- Holds a folded camera boom against its column while the cart is wheeled about.
- Datum: column axis, x right, y ahead; z = 0 at the middle of the boom's catch.
- Column: aluminium, front face at y = 41, flat for x = ±14, right side at x = 32. The front wall is 12 mm thick and can be tapped on its centreline.
- Catch: a flat nose 12 mm thick with a 14 mm end radius. It swings in from the right, and its eye stops at (59.9, 47.2).
- An upright index plunger locks it from below: M16 x 1.5 body, 26 mm of thread, 10 mm pin, 8 mm travel.
- Loads: 1,200 N on the pin, mostly along x; 520 N up or down on the catch in a 1 g jolt.
- Room: nothing more than 16 mm to the right of the eye, or above z = 28.
- 150 a year.

The catch must be stopped up, down and sideways, so the cradle is a fork: two jaws for the height and the plunger's pin for the rest. It is milled from 6061-T6, from both sides and from the mouth; the plunger's hole is drilled and tapped from below, in a fourth set-up.

The slot is 12.5 mm high for a 12 mm nose, with a 4 mm chamfer at its mouth to gather a boom that arrives slightly high or low. The lower jaw is 26 mm thick to give the plunger its full thread. The upper one is 13.75 mm; 520 N at 14 mm bends its 28 mm width at about 8 MPa. An 8 mm web closes the slot behind.

A 12 mm flange lies on the column's front face, held by two M8 screws on the centreline at z = -22 and +10. The pin's load passes only 6 mm ahead of that face, so it mainly shears the screws, with about 825 N on the upper one. The catch's 520 N acts 60 mm to the side of them and adds up to 520 x 60 / 32 = 975 N on each, still little for an M8. The fork ends 14 mm beyond the eye and at z = 20, inside the room given.

CAD program (build123d, mm):

```python
"""Boom cradle. A fork on the column's front: its jaws carry the boom's catch up and down. Its origin is the column's axis, level with the slot."""

from build123d import *

COLUMN_D = 82
COLUMN_TOP = 1837
PAN_RANGE = (-170, 135)
PARKED = {"boom swivel": -32, "boom lift": 8, "elbow": -155, "camera pan": PAN_RANGE[0], "monitor swing": 0, "arm lift": -30}
LOCK_D = 16
LOCK_THREAD = 26
LOCK_BOSS_W = 28
CATCH_Y = 103
CATCH_Z = -3
CATCH_REACH = 24
CATCH_T = 12
CRADLE_SLOT, CRADLE_LEAD_IN, CRADLE_TOP, CRADLE_HEEL, CRADLE_WEB, CRADLE_SCREWS = CATCH_T + 0.5, 4, 20, 11, 8, (-22, 10)
LINK_L = 250
BARREL_TOP = 52
KNUCKLE_L = 70
ARM_W = 56
FLANGE_T = 12
CLEAR = {3: 3.4, 4: 4.5, 5: 5.5, 6: 6.6, 8: 9}
DOWN = (Align.CENTER, Align.CENTER, Align.MAX)
X, Y, Z = Vector(1, 0, 0), Vector(0, 1, 0), Vector(0, 0, 1)


def at(x, y, z, out=Z):
    """A place on a face whose outside looks along out."""
    return Plane((x, y, z), x_dir=Y if abs(out.X) > 0.9 else X, z_dir=out).location


def block(x, y, z, mode=Mode.ADD):
    with Locations((min(x), min(y), min(z))):
        Box(abs(x[1] - x[0]), abs(y[1] - y[0]), abs(z[1] - z[0]), align=Align.MIN, mode=mode)


def drill(d, depth):
    Cylinder(d / 2, depth, align=DOWN, mode=Mode.SUBTRACT)


CATCH = Pos(0, CATCH_Y, CATCH_Z) * Rot(-PARKED["boom lift"], 0, 0) * at(ARM_W / 2, 0, 0, X)  # on the boom; it lies level when parked
PARKED_BOOM = (Rot(0, 0, PARKED["boom swivel"]) * Pos(0, LINK_L, COLUMN_TOP) * Rot(0, 0, PARKED["elbow"]) * Pos(0, KNUCKLE_L, -BARREL_TOP)
               * Rot(PARKED["boom lift"], 0, 0))
CRADLE_X, CRADLE_Y, CRADLE_Z = (PARKED_BOOM * CATCH * Pos(0, 0, CATCH_REACH)).position  # the catch's eye, from the column's axis
CRADLE_LOCK = at(CRADLE_X, CRADLE_Y, -CRADLE_SLOT / 2 - LOCK_THREAD, -Z)

back, end = CRADLE_X - LOCK_BOSS_W / 2, CRADLE_X + LOCK_BOSS_W / 2
heights = (CRADLE_LOCK.position.Z, CRADLE_TOP)
with BuildPart() as cradle:
    block((-CRADLE_HEEL, back), (COLUMN_D / 2, COLUMN_D / 2 + FLANGE_T), heights)
    block((back - CRADLE_WEB, end), (CRADLE_Y - LOCK_BOSS_W / 2, CRADLE_Y + LOCK_BOSS_W / 2), heights)
    ends = cradle.edges().filter_by(Axis.Y).group_by(Axis.X)
    fillet(ends[0] + ends[-1], 3)
    block((back, end), (0, COLUMN_D), (-CRADLE_SLOT / 2, CRADLE_SLOT / 2), Mode.SUBTRACT)
    chamfer(cradle.edges().filter_by(Axis.Y).group_by(Axis.X)[-1].filter_by(lambda e: abs(e.center().Z) < CRADLE_SLOT), CRADLE_LEAD_IN)
    with Locations(*[at(0, COLUMN_D / 2, z, -Y) for z in CRADLE_SCREWS]):
        drill(CLEAR[8], FLANGE_T)
    with Locations(CRADLE_LOCK):
        drill(LOCK_D, LOCK_THREAD)

result = cradle.part
```
